- The axle of a robot's knee. It is fixed in the lower leg and turns in two ball bearings in the upper leg.
- All positions are measured from its middle, the same on both sides.
- Lower leg: two cheeks from 6.5 to 13.5 mm, bored 15.00 mm, with a 0.5 mm chamfer outside.
- Bearings: 15 mm bore, 11 mm wide, from 13.5 to 24.5 mm. Their rings are hardened.
- End washers, 4.5 mm thick in the middle, must seat on the pin with their outer faces at 27 mm. The middle, 14.8 mm across, enters the bearing's bore; the thinner rim stands 0.1 mm off the bearing. Each has an M6 x 12 countersunk screw.
- A push rod passes between the cheeks. At the hardest fold, 141° with the stop's rubber squeezed flat, its edge comes within 6.7 mm of the axis.
- Load at peak torque, with the wheel's offset: 3.6 kN on the outer bearing, 2.8 kN on the inner. Wet, dusty sites.
- 120 needed each year.

The washers set the length: 27 - 4.5 = 22.5 mm each way, 45 mm in all. The washers clamp on the pin's ends, not on the bearings.

Three diameters do the work. The lands in the cheeks are 15.03 mm, a 0.03 mm press. The journals are 14.99 mm, so they pass through the cheeks' bores and slide into the bearings. Between the cheeks the pin is necked to 12 mm; a full 15 mm would touch the rod at the hardest fold, and the neck leaves 0.7 mm.

At the cheek's face the outer journal bends under 3,600 N x 6 mm. With the M6 hole taken off, that is about 67 MPa. The neck is the weak spot: if the cheeks only prop the pin at the middle of its lands, it bends under up to 3,600 N x 9.25 mm, about 196 MPa, and soft stainless 303 may yield at 190 MPa. So the bar must be cold-drawn 303 with a yield strength of at least 350 MPa. The neck's corners are drawn sharp; before the pin is made they must get a 0.5 mm radius, which still clears the rod. Stainless 303 resists rust and turns easily. It needs no hardening, as nothing rolls on it. Lands and journals are ground in one holding to keep both bearings in line.

The model, in FreeCAD:

```python
"""Knee pin."""

import FreeCAD as App
import Part
from FreeCAD import Vector

PITCH = {3: 0.5, 4: 0.7, 5: 0.8, 6: 1.0}
LEAD = 0.5  # lead-in chamfer
THIGH_HALF = 27
ROD_T = 12
ROD_PLAY = 0.5
KNEE_BEARING = (15, 35, 11)
KNEE_PRESS, KNEE_NECK_D, KNEE_THREAD = 0.03, 12, 9.5
KNEE_WASHER_T = 4.5
SHANK_HALF = 13


def half_section(corners):
    """The face of a round piece from its (radius, z) corners."""
    points = [Vector(r, 0, z) for r, z in corners]
    return Part.Face(Part.makePolygon(points + points[:1]))


def tapped_hole(d, depth):
    """A blind thread, drilled three pitches deeper."""
    core, end = (d - PITCH[d]) / 2, depth + 3 * PITCH[d]
    section = half_section([(0, 0), (d / 2, 0), (d / 2, -depth), (core, -depth), (core, -end), (0, -end - 0.6 * core)])
    return section.revolve(Vector(0, 0, 0), Vector(0, 0, 1), 360)


SHANK_SLOT_HALF = ROD_T / 2 + ROD_PLAY
KNEE_PIN_HALF, KNEE_JOURNAL, KNEE_LAND = THIGH_HALF - KNEE_WASHER_T, KNEE_BEARING[0] - 0.01, KNEE_BEARING[0] + KNEE_PRESS
KNEE_PIN_END = [  # necked where the rod passes, pressed into the shank's cheeks
    (KNEE_NECK_D / 2, SHANK_SLOT_HALF), (KNEE_LAND / 2, SHANK_SLOT_HALF), (KNEE_LAND / 2, SHANK_HALF), (KNEE_JOURNAL / 2, SHANK_HALF),
    (KNEE_JOURNAL / 2, KNEE_PIN_HALF - LEAD), (KNEE_JOURNAL / 2 - LEAD, KNEE_PIN_HALF), (0, KNEE_PIN_HALF),
]  # fmt: skip
KNEE_PIN = [*KNEE_PIN_END, *[(r, -z) for r, z in KNEE_PIN_END[::-1]]]


def make_knee_pin():
    pin = half_section(KNEE_PIN).revolve(Vector(0, 0, 0), Vector(0, 0, 1), 360)
    top = tapped_hole(6, KNEE_THREAD).translated(Vector(0, 0, KNEE_PIN_HALF))
    bottom = top.rotated(Vector(0, 0, 0), Vector(1, 0, 0), 180)
    return pin.cut(top).cut(bottom)


result = make_knee_pin()
Part.show(result)
```
